- Hangs a camera's tilt drive under the deck of an underwater vehicle; it is the fixed half of a split clamp.
- Datum: the drive's axis; the deck's underside lies 45 mm above it.
- Drive: anodised aluminium, 70 mm across over a straight length of 90 mm. It weighs about 2 kg.
- Deck: two M8 screws, 35 mm each side of the axis, reach 20 mm below its underside.
- Loose half: bore 70 mm, ends 0.5 mm short of the axis plane. Its two M6 screws, 50 mm each side, reach 16 mm past that plane.
- Loads: 4 N m of tilt torque; three times the drive's weight during lifting.
- The drive must be free to turn for setting before the clamp is tightened.
- Sea water; 40 a year.

The loads are small: 4 N m on a 35 mm radius is 114 N, and three times the drive's weight is about 60 N. Plastic carries that and won't scratch the anodising or form a galvanic pair with it. Acetal takes up little water and holds threads, so the block needs no inserts.

It is milled from plate as a block 116 mm wide and 25 mm thick, with a half bore of 70 mm. Between bore and deck 10 mm remain. The M8 threads are 22 mm deep and go down beside the bore, where the block is thicker. The M6 threads are 18 mm deep and lie further out, clear of them.

The lower face stops 0.5 mm short of the axis plane. With the loose half's 0.5 mm that leaves a 1 mm gap, so the screws squeeze the drive before the halves meet. Until then it can be turned to its angle.

The model, in CadQuery:

```python
"""Tilt saddle. The origin lies on the drive's axis; as it hangs, -y points up and the foot meets the deck."""

import math
import cadquery as cq

PITCH = {3: 0.5, 4: 0.7, 5: 0.8, 6: 1, 8: 1.25}
WAIST_D = 70
TILT_CLAMP = (WAIST_D, 45, 25)
CLAMP_GAP = 0.5
LUG_SCREW = 15
LUG_END = 23
SADDLE_TAPPED = 18
FOOT_TAPPED = 22


def pilot_depth(size, depth):
    return depth + 3 * PITCH[size]


def tapped(size, depth):
    """What a blind tapped hole takes away below y = 0: thread, pilot and drill point."""
    pilot, floor = (size - PITCH[size]) / 2, pilot_depth(size, depth)
    return (
        cq.Workplane("XY")
        .polyline([
            (0, 0),
            (0, -floor - pilot * math.tan(math.radians(20))),
            (pilot, -floor),
            (pilot, -depth),
            (size / 2, -depth),
            (size / 2, 0),
        ])
        .close()
        .revolve(360, (0, 0, 0), (0, 1, 0))
    )


def saddle(bore, height, thickness):
    """The fixed half of a split clamp: the bore lies along z, the foot toward -y."""
    r = bore / 2
    block = (
        cq.Workplane("XY", origin=(0, -(height + CLAMP_GAP) / 2, 0))
        .box(2 * (r + LUG_END), height - CLAMP_GAP, thickness)
        .edges("|Z")
        .fillet(2)
        .cut(cq.Workplane("XY").circle(r).extrude(thickness, both=True))
    )
    foot_hole = tapped(8, FOOT_TAPPED).rotate((0, 0, 0), (0, 0, 1), 180)
    lug_hole = tapped(6, SADDLE_TAPPED)
    for side in (1, -1):
        block = block.cut(foot_hole.translate((side * r, -height, 0)))
        block = block.cut(lug_hole.translate((side * (r + LUG_SCREW), -CLAMP_GAP, 0)))
    return block


result = saddle(*TILT_CLAMP)
```
